The cylinder of a small air-cooled petrol engine is an aluminium casting, too soft for iron piston rings to run on. The part wanted gives them their running surface.

Measured down from the deck, where the cylinder head clamps on:
- The casting's bore is 49.00 mm, with a recess 52.1 mm across and 3 mm deep at the top.
- The crankshaft's axis is 110 mm down; its counterweights sweep a radius of 36.5 mm.
- The lowest ring travels to 51 mm.

Once fitted, the bore must measure 44.0 mm. Allow 40 bar of gas pressure, and a casting 130 K hotter than at assembly; the part must not come loose or creep downward. Yearly need: 50,000.

Cast iron suits the rings: it wears slowly and holds oil in its honed surface. The liner is turned from spun-cast tube, then honed.

The outside is 49.08 mm, an interference of 0.08 mm. Aluminium grows about 10.5 µm per metre and kelvin more than iron, so the fit lasts until the joint is 0.08 / (49 × 0.0000105) = 155 K hotter than at assembly. Pressing closes the bore, so I hone it to 44.04 mm beforehand.

A lip of 52 × 3 mm fills the recess. The head clamps it, and the liner cannot creep down.

The length is 68 mm. That carries the lowest ring with 17 mm to spare and stays 5.5 mm clear of the counterweights. The last 2 mm taper to 48 mm to start the press fit.

The wall is 2.5 mm. Even without the casting's support, 40 bar gives 4 × 22 / 2.5 = 35 MPa.

The part in FreeCAD (millimetres):

```python
"""Liner."""

import FreeCAD as App
import Part
from FreeCAD import Vector

BORE, STROKE, ROD, CROWN = 44, 40, 70, 20
DECK = STROKE / 2 + ROD + CROWN
LINER, LINER_FOOT, LINER_LIP = 49, 42, (52, 3)
LINER_FIT = 0.08
LINER_BORE = BORE + LINER_FIT / 2

lip, length = LINER_LIP, DECK - LINER_FOOT
radius = (LINER + LINER_FIT) / 2
lead = 2

flange = Part.makeCylinder(lip[0] / 2, lip[1], Vector(0, 0, -lip[1]))
barrel = Part.makeCylinder(radius, length - lead - lip[1], Vector(0, 0, lead - length))
foot = Part.makeCone(LINER / 2 - 0.5, radius, lead, Vector(0, 0, -length))
bore = Part.makeCylinder(LINER_BORE / 2, length + 2, Vector(0, 0, -length - 1))

result = flange.multiFuse([barrel, foot]).cut(bore).removeSplitter()
Part.show(result)
```
